This is the lower half of a dog robot's body, which hangs on the axle between 100 mm tyres and must swing past the floor at any angle. Datum: middle of the axle, x along it, y rearward, z up.

- Wheels: inner faces at x = ±55.4.
- Bearing plates: x = ±48.5 to ±51, 30 long, 27 high, with 15 mm tubes running outward.
- Upper shell: meets this one 0.8 above the axle, on a plane rising 10° forward.
- Inner frame: rests at z = -5.3, held by 2.6 mm screws from below at (±46.1, -25.5) and (±44, 24).
- Treat drawer: slides in from the front; runners' undersides at z = -37, outer faces at x = ±33.9. Panel 82.4 wide, up to z = -0.8, back to y = -27. Its sprung tongue must latch at y = 0, reached from below.
- Ballast: 12 high, screws at (±23.5, 3.5).
- Cell: 18.5 x 69, at y = 22.5, z = -23.5.
- Rear openings, shared with the upper shell: USB-C, 12.8 x 7 at x = 0, z = -7.2; switch, 5 x 2.5 at x = 13, z = -6.6; tether of the port's plug, 4.1 x 1.8 at x = -12, z = -7.2.

Expect drool, claws and a 50 N paw. 10,000 a year.

The shell has to stay inside a 50 mm circle and still hold everything low, so the heel is one 28 mm arc that reaches 49.7 mm from the axle. At axle height the sides stand 1 mm off the wheels.

With this many seats and ribs, and 10,000 a year, I mould it in PC-ABS, 2.2 mm thick with 1° of draft. The mould parts along the slanted seam, and one slide forms the drawer's opening. A 1 mm lip locates the upper shell.

Ribs on the side walls have 2.65 mm slots for the 2.5 mm bearing plates. The screws sit in 5.4 mm wells, so their heads are sunk. Rails carry the drawer, and guides beside them leave it 0.25 mm a side.

The latch is a barb 1.7 mm high, sloped in front and square behind. A 16 mm notch in the floor lets a finger in, and crumbs out. Behind the ballast a bulkhead shields the cell, which lies in two curved saddles between end stops.

CAD program (build123d, mm):

```python
"""Lower shell."""

import math
from functools import cache
from build123d import *

DRAFT, RIB_DRAFT = 1, 0.5
CUT = Mode.SUBTRACT
HALF_WIDTH, FACE_Y, BOTTOM_Z = 54.4, -39, -40.2
BACK_Y = 46
BACK_R = 100
HEEL_R = 28
FRONT_CORNER, CHIN_R = 22, 15
SEAM_ANGLE, SEAM_RISE, SEAM_GAP = 10, 0.8, 0.3  # the seam passes just above the axle
WALL = 2.2
LIP = 1
LIP_H = 2
FLOOR_Z = BOTTOM_Z + WALL
SKID_Y, SKID_Z, SKID_R, SKID_FLANK, SKID_TIP = 20, -30.2, 12.3, 3.5, 0.9
SCORE_Z, SCORE_W, SCORE_DEPTH = -27.8, 0.4, 0.2  # fine line round the lower left corner
PANEL_X, PANEL_TOP, PANEL_CORNER, PANEL_END, PANEL_GAP = 41.2, -0.8, 8, -27, 0.3
PLATE_X, PLATE_T, PLATE_HALF_Y, PLATE_HALF_Z = 48.5, 2.5, 15, 13.5
TUBE_D = 15
SLOT_RIB_X, SLOT_RIB_Y, SLOT_RIB_Z, SLOT_RIB_T, SLOT_PLAY = 44.5, 12.5, 8.5, 1.7, 0.15  # ribs in which the shells hold the side plates
RIB = 1.3
BIG_CLEAR = 2.9
WELL_D = 5.4
WELL_WALL = 1.2
SMALL_PILOT = 1.8
SMALL_BOSS = 4.8
TOWERS = [(s * x, y) for x, y in ((46.1, -25.5), (44, 24)) for s in (-1, 1)]
SHELL_SEAT_Z = -8.3
PILLAR_SPIGOT = 5.2
HOPPER_X = 34.2
RIM_Z = -7.2
RUNNER_Z = -37
RUNNER_FRONT = -25.5
RAIL_PLAY = 0.03
GUIDE_PLAY = 0.25
GUIDE_H = 1.7
BARB_W, BARB_Y, BARB_L, BARB_H, BARB_TOP = 6.4, 0, 4.5, 1.7, 1
NOTCH_W = 16
NOTCH_END = -7
DECK_Z = -5.3
BALLAST_T = 4
BALLAST_PLATES = 2
BALLAST_SCREWS = [(-23.5, 3.5), (23.5, 3.5)]
BALLAST_H = (BALLAST_PLATES + 1) * BALLAST_T
BULKHEAD_Y, BULKHEAD_TOP, SADDLE_X = 11.5, -20, 27.2
CELL_D, CELL_L, CELL_Y, CELL_Z = 18.5, 69, 22.5, -23.5  # protected 18650
PORT_W, PORT_H, PORT_Z, PORT_CORNER = 12.8, 7, -7.2, 1.5  # clears the grip of a USB-C plug
TETHER_X = -12
TETHER_W = 4
TETHER_T = 1.8
SWITCH_X = 13
SWITCH_MID = 2.2
SWITCH_SLOT = (5, 2.5)
BOARD_T = 1.6
PORT_BOARD_Z = -10.4
SEAM = Plane.XY.rotated((-SEAM_ANGLE, 0, 0)).offset(SEAM_RISE)
BASE = (Align.CENTER, Align.CENTER, Align.MIN)


def up(z):
    return Plane.XY.offset(z)


def down(z):
    return Plane((0, 0, z), x_dir=(-1, 0, 0), z_dir=(0, 0, -1))


def forward(y):
    return Plane.XZ.offset(-y)


def rightward(x):
    return Plane.YZ.offset(x)


def tan(degrees):
    return math.tan(math.radians(degrees))


def pair(x, *rest):
    """A place and its mirror image."""
    return [(-x, *rest), (x, *rest)]


def span(u0, u1, v0, v1, radius=0, mode=Mode.ADD):
    """A rectangle between limits, in the open sketch."""
    with Locations(((u0 + u1) / 2, (v0 + v1) / 2)):
        RectangleRounded(u1 - u0, v1 - v0, radius, mode=mode) if radius else Rectangle(u1 - u0, v1 - v0, mode=mode)


def rounds(plane, places, d, length, taper=0, mode=Mode.ADD):
    """Bosses or holes on a plane of the open part, d across at the plane and narrowing by taper."""
    with Locations(*[plane * Pos(*place) for place in places]):
        if taper:
            Cone(d / 2, d / 2 - length * tan(taper), length, align=BASE, mode=mode)
        else:
            Cylinder(d / 2, length, align=BASE, mode=mode)


def turned(profile, mode=Mode.ADD):
    """Revolves (r, z) corners about z, in the open part."""
    with BuildSketch(Plane.XZ) as section:
        Polygon(*profile, align=None)
    revolve(section.sketch, Axis.Z, mode=mode)


def plan(inset, rear_corners=True):
    """The body's outline from above, at the seam."""
    x, r = HALF_WIDTH - inset, BACK_R - inset
    y = BACK_Y - BACK_R + math.sqrt(r * r - x * x)
    with BuildSketch() as outline:
        with BuildLine():
            Polyline((-x, y), (-x, FACE_Y + inset), (x, FACE_Y + inset), (x, y))
            ThreePointArc((x, y), (0, BACK_Y - inset), (-x, y))
        make_face()
        if rear_corners:
            fillet(outline.vertices().group_by(Axis.Y)[-1], CHIN_R - inset)
        fillet(outline.vertices().group_by(Axis.Y)[0], FRONT_CORNER - inset)
    return outline.sketch


OVERRUN = 12  # each half is drawn this far past the axle, then cut at the seam
SEAM_SHIFT = FACE_Y * tan(SEAM_ANGLE) * tan(DRAFT)  # brings the two drafted halves flush along the slanted seam


@cache
def belly(inset):
    """The lower half of the body as one solid, inset from its outside."""
    with BuildPart() as half:
        with BuildSketch(down(OVERRUN)):
            with Locations((0, -SEAM_SHIFT)):
                add(plan(inset - OVERRUN * tan(DRAFT), rear_corners=False))
        extrude(amount=OVERRUN - BOTTOM_Z - inset, taper=DRAFT)
        fillet(half.edges().group_by(Axis.Z)[0].sort_by(Axis.Y)[-1], HEEL_R - inset)
        fillet(half.edges().group_by(Axis.Z)[0].sort_by(Axis.Y)[0], CHIN_R - inset)  # runs on round the sides and up the rear corners
    return half.part


def lip_room(play):
    """All that lies inside the lower shell's lip, up to the lip's top."""
    with BuildPart() as room:
        extrude(plan(WALL - LIP - play), amount=OVERRUN - 1, both=True)
        split(bisect_by=SEAM.offset(LIP_H), keep=Keep.BOTTOM)
        split(bisect_by=SEAM.offset(-1), keep=Keep.TOP)
    return room.part


def rim_notches(way):
    """Notches for the side plates' tubes, the USB port, its plug's tether and the switch, open upward (1) or downward (-1)."""
    reach = 6
    with BuildPart() as notches:
        for x in (-HALF_WIDTH - 1, PLATE_X + PLATE_T):
            with BuildSketch(rightward(x)):
                with Locations((0, way * reach)):
                    SlotCenterToCenter(2 * reach, TUBE_D + 2 * SLOT_PLAY, rotation=90)
            extrude(amount=HALF_WIDTH + 1 - PLATE_X - PLATE_T)
        with BuildSketch(forward(BACK_Y + 1)):
            with Locations((0, PORT_Z + way * reach / 2)):
                RectangleRounded(PORT_W, PORT_H + reach, PORT_CORNER)
            with Locations((SWITCH_X, PORT_BOARD_Z + BOARD_T + SWITCH_MID + way * reach / 2)):
                RectangleRounded(SWITCH_SLOT[0], SWITCH_SLOT[1] + reach, 0.5)
            with Locations((TETHER_X, PORT_Z + way * reach / 2)):
                RectangleRounded(TETHER_W + 0.1, TETHER_T + reach, 0.2)
        extrude(amount=WALL + 3)
    return notches.part


def slot_ribs(plane, height):
    """Four ribs on the side walls, rising from the plane; their slots take the edges of the side plates."""
    t = SLOT_RIB_T + 2 * height * tan(RIB_DRAFT)
    with BuildPart() as ribs:
        with BuildSketch(plane):
            with GridLocations(SLOT_RIB_X + HALF_WIDTH, 2 * SLOT_RIB_Y, 2, 2):
                Rectangle(HALF_WIDTH - SLOT_RIB_X + t - SLOT_RIB_T, t)
        extrude(amount=height, taper=RIB_DRAFT)
        slot_end = plane.origin.Z / abs(plane.origin.Z) * PLATE_HALF_Z
        with BuildSketch(plane.offset(abs(plane.origin.Z - slot_end))):
            with Locations(*pair(PLATE_X + PLATE_T / 2, 0)):
                Rectangle(PLATE_T + SLOT_PLAY, 2 * PLATE_HALF_Y + 2)
        extrude(amount=PLATE_HALF_Z, taper=-RIB_DRAFT, mode=CUT)
    return ribs.part


def panel_prism(gap):
    with BuildPart() as prism:
        with BuildSketch(forward(PANEL_END + gap)):
            span(-PANEL_X - gap, PANEL_X + gap, BOTTOM_Z - PANEL_CORNER - 2, PANEL_TOP + gap, PANEL_CORNER + gap)
        extrude(amount=30)
    return prism.part


def score_line():
    with BuildPart() as line:
        with BuildSketch(forward(FACE_Y + 15)):
            span(-HALF_WIDTH, -PANEL_X, SCORE_Z - SCORE_W / 2, SCORE_Z + SCORE_W / 2)
        extrude(amount=33)
        add(belly(SCORE_DEPTH), mode=CUT)
    return line.part


def skid():
    """The keel under the heel."""
    with BuildPart() as keel:
        turned([(0, -SKID_FLANK), (SKID_R - SKID_FLANK, -SKID_FLANK), (SKID_R, 0), (SKID_R - SKID_FLANK, SKID_FLANK), (0, SKID_FLANK)])
        fillet(keel.edges().sort_by(SortBy.LENGTH)[-1], SKID_TIP)
    return Plane((0, SKID_Y, SKID_Z), x_dir=(0, 0, 1), z_dir=(1, 0, 0)) * keel.part


RUNNER_X = HOPPER_X - (RIM_Z - RUNNER_Z) * tan(RIB_DRAFT)  # the outer edge of the drawer's runners

with BuildPart() as inside:
    add(slot_ribs(up(BOTTOM_Z), -BOTTOM_Z - SLOT_RIB_Z))
    rounds(down(DECK_Z), TOWERS, WELL_D + 2 * WELL_WALL, DECK_Z - BOTTOM_Z, -RIB_DRAFT)
    rails = (RUNNER_X - RIB - 0.6, RUNNER_X + GUIDE_PLAY), (RUNNER_X + GUIDE_PLAY, RUNNER_X + GUIDE_PLAY + RIB)
    for (x0, x1), front, top in zip(rails, (PANEL_END + 1, RUNNER_FRONT + 2), (RUNNER_Z - RAIL_PLAY, RUNNER_Z + GUIDE_H)):  # the drawer's rails and guides
        with BuildSketch(down(top)):
            span(x0, x1, front, BULKHEAD_Y + 0.5)
            mirror(about=Plane.YZ)
        extrude(amount=top - FLOOR_Z + 1)
    with BuildSketch(Plane.YZ):  # the barb
        Polygon((BARB_Y, FLOOR_Z - 1), (BARB_Y, FLOOR_Z + BARB_H), (BARB_Y - BARB_TOP, FLOOR_Z + BARB_H), (BARB_Y - BARB_L, FLOOR_Z),
                (BARB_Y - BARB_L, FLOOR_Z - 1), align=None)
    extrude(amount=BARB_W / 2, both=True)
    with BuildSketch(up(FLOOR_Z - 1)):  # the bulkhead keeps crumbs, damp and claws from the cell
        span(-HALF_WIDTH, HALF_WIDTH, BULKHEAD_Y, BULKHEAD_Y + RIB + 0.3)
    extrude(amount=BULKHEAD_TOP - FLOOR_Z + 1, taper=RIB_DRAFT)
    with BuildSketch(up(FLOOR_Z - 1)):  # the cell's saddles
        with Locations(*pair(SADDLE_X, (BULKHEAD_Y + 0.5 + BACK_Y) / 2)):
            Rectangle(RIB + 0.3, BACK_Y - BULKHEAD_Y - 0.5)
    extrude(amount=CELL_Z - 3 - FLOOR_Z + 1, taper=RIB_DRAFT)
    rounds(rightward(-CELL_L / 2), [(CELL_Y, CELL_Z)], CELL_D, CELL_L, mode=CUT)
    with BuildSketch(up(BOTTOM_Z)):  # end stops of the cell
        with Locations(*pair(CELL_L / 2 + 1.1, (BULKHEAD_Y + 0.5 + BACK_Y) / 2)):
            Rectangle(RIB + 0.3, BACK_Y - BULKHEAD_Y - 0.5)
    extrude(amount=CELL_Z - 1 - BOTTOM_Z, taper=RIB_DRAFT)
    rounds(up(FLOOR_Z - 1), BALLAST_SCREWS, SMALL_BOSS, BALLAST_H + 0.8, DRAFT)
    add(belly(WALL / 2), mode=Mode.INTERSECT)
with BuildPart() as shell:
    add(belly(0))
    add(skid())
    split(bisect_by=SEAM.offset(-SEAM_GAP / 2), keep=Keep.BOTTOM)
    add(lip_room(0))
    add(belly(WALL), mode=CUT)
    add(rim_notches(1), mode=CUT)
    add(score_line(), mode=CUT)
    add(panel_prism(PANEL_GAP), mode=CUT)
    with BuildSketch(up(BOTTOM_Z - 1)):  # a finger reaches the catch through this notch, and crumbs fall out of it
        span(-NOTCH_W / 2, NOTCH_W / 2, PANEL_END - NOTCH_W / 2, NOTCH_END, NOTCH_W / 3)
    extrude(amount=WALL + 2, mode=CUT)
    add(inside.part)
    rounds(down(SHELL_SEAT_Z), TOWERS, WELL_D, SHELL_SEAT_Z - BOTTOM_Z + 1, -RIB_DRAFT, CUT)  # screw wells
    rounds(up(SHELL_SEAT_Z), TOWERS, BIG_CLEAR, DECK_Z - SHELL_SEAT_Z, mode=CUT)
    rounds(down(DECK_Z), TOWERS, PILLAR_SPIGOT + 0.3, 1, 5, CUT)
    rounds(up(FLOOR_Z - 1), BALLAST_SCREWS, SMALL_PILOT - 0.1, BALLAST_H + 1, -RIB_DRAFT, CUT)

result = shell.part
```
